Air inside a valve actuator pushes its 16 mm shaft downward with up to 350 N, and this washer carries that load on the aluminium top face while the shaft makes quarter turns. From that face up, there is 1.3 mm to the underside of a circlip on the shaft, of which a steel washer 22 mm across takes 0.5 mm. Below the face lies an open O-ring gland, 19.4 mm across, widening to 20.1 mm at its mouth and 3.7 mm deep to the bush under it; the 2 mm ring needs 2.6 mm of that depth and must be kept from creeping out. The range is −20 to +80 °C, and 6,000 actuators a year take one each.

There are two jobs in one place, so I make one piece do both. A flange 0.8 mm thick fills the space under the steel washer and carries the thrust. A spigot below it, 19.1 mm across and 1 mm long, closes the gland and leaves the O-ring 2.7 mm. A separate gland ring would be one more part to lose at service.

The flange is 22 mm across, like the steel washer. It bears on the body only outside the gland's mouth, over π/4 × (22² − 20.1²) = 63 mm², so 350 N makes 5.6 MPa. That is modest for acetal, which also keeps steel from rubbing on the anodised face.

The hole is 16.3 mm and the spigot has 0.3 mm of play in the gland, so the washer guides nothing and can't bind the shaft. The spigot's lower edge is chamfered to find the gland. It is moulded and gated at the rim, away from the spigot.

The part in OpenSCAD (millimetres):

```openscad
// Thrust washer. Acetal washer that carries the air's thrust on the shaft; its spigot, below z = 0, closes the upper seal's gland.

$fn = 96;

UPPER_D = 16;
UPPER_GLAND_D = 19.4;
THRUST_D = 22;
THRUST_T = 0.8;
THRUST_PLAY = 0.3;
SPIGOT_D = UPPER_GLAND_D - THRUST_PLAY;  // the spigot closes the gland
SPIGOT_L = 1;

bore = (UPPER_D + THRUST_PLAY) / 2;

rotate_extrude()
    polygon([
        [bore, -SPIGOT_L],
        [SPIGOT_D / 2 - 0.3, -SPIGOT_L],
        [SPIGOT_D / 2, 0.3 - SPIGOT_L],
        [SPIGOT_D / 2, 0],
        [THRUST_D / 2, 0],
        [THRUST_D / 2, THRUST_T],
        [bore, THRUST_T]
    ]);
```
